Design the support on which one corner of an exchangeable vending module rests and is locked to its vehicle's deck.

Datum: the vertical lock axis, at the height of the module's underside.
- The deck lies 6 mm below. The rail under it has M5 threads 28 mm before and behind the axis.
- The module's base is 5 mm thick here, with a slot 20 mm across and 44 mm fore and aft.
- A 12 mm lock screw comes up through the deck. Its head, 40 x 16 x 12 mm, passes the slot lengthwise, turns 90° and clamps the base with 21 kN.
- Turned, the head must not rotate while its nut is tightened to 50 N m.
- The module settles by forklift and may stray by 2 mm at most.
- Wet, salted roads. 800 a year.

Two jobs meet here: a flat rest for the module, and a stop for the screw's head. I make both from one piece of S235 flat bar, milled, tumbled and zinc plated. Blocks welded to a plate would need a jig to hold the gap between them.

The plate is 44 x 72 mm and 6 mm thick, which fills the height over the deck. Two blocks, 17 mm wide, stand 11 mm high and so rise 6 mm above the module's base. The head drops between them with 0.3 mm each side. Even the full 50 N m over 17 mm is 2.9 kN, which bends a block's foot with about 60 MPa.

Together the blocks measure 40 mm fore and aft. In the slot that leaves 2 mm each way, and 1.5 mm across, so they also locate the module. The M5 screws are countersunk, because the module lies on the plate.

The part in build123d (millimetres):

```python
"""Lock seat. The head drops between its two stop blocks, or rests on top of them."""

from build123d import *

LOCK_BLOCKS = (8.3, 20, 11)
CUT = Mode.SUBTRACT
SIDES = (-1, 1)
X, Y, Z = Vector(1, 0, 0), Vector(0, 1, 0), Vector(0, 0, 1)


def across(axis, at):
    """The plane square to an axis: its sketch is drawn in (y, z), (x, z) or (x, y)."""
    return {"x": Plane.YZ.offset(at), "y": Plane.XZ.offset(-at), "z": Plane.XY.offset(at)}[axis]


def outline(corners):
    """A face through corners (u, v) or (u, v, radius)."""
    with BuildSketch(mode=Mode.PRIVATE) as sketch:
        face = Face(Wire.make_polygon([c[:2] for c in corners]))
        add(face if face.normal_at().Z > 0 else -face)
        for corner in corners:
            if len(corner) > 2 and corner[2]:
                fillet(sketch.vertices().sort_by_distance((*corner[:2], 0))[0], corner[2])
    return sketch.sketch.face()


def window(u, v, radius=0):
    return outline([(u[0], v[0], radius), (u[1], v[0], radius), (u[1], v[1], radius), (u[0], v[1], radius)])


def disc(d, u=0, v=0):
    return Face(Wire.make_circle(d / 2, Plane((u, v, 0))))


def prism(face, axis, span, mode=Mode.ADD):
    low, high = sorted(span)
    extrude(across(axis, low) * face, amount=high - low, dir={"x": X, "y": Y, "z": Z}[axis], mode=mode)


def block(x, y, z, mode=Mode.ADD, radius=0):
    prism(window(sorted(x), sorted(y), radius), "z", z, mode)


def rounds(d, spots, axis, span, mode=Mode.ADD):
    low, high = sorted(span)
    extrude([across(axis, low) * disc(d, *spot) for spot in spots], amount=high - low, dir={"x": X, "y": Y, "z": Z}[axis], mode=mode)


def holes(d, spots, axis="z", span=(-2000, 2000)):
    rounds(d, spots, axis, span, CUT)


def spun(profile, mode=Mode.ADD, at=Plane.XY):
    """Revolves corners (r, z) about the z of a plane."""
    revolve(at.location * (Plane.XZ * outline(profile)), Axis(at.origin, at.z_dir), mode=mode)


with BuildPart() as seat:
    block((-22, 22), (-36, 36), (-6, 0))
    for side in SIDES:
        block((-8.5, 8.5), (side * LOCK_BLOCKS[0], side * LOCK_BLOCKS[1]), (0, LOCK_BLOCKS[2]))
    holes(12.5, [(0, 0)])
    for y in (-28, 28):
        spun([(0, -7), (2.75, -7), (2.75, -2.85), (5.6, 0), (0, 0)], CUT, Plane((0, y, 0)))

result = seat.part
```
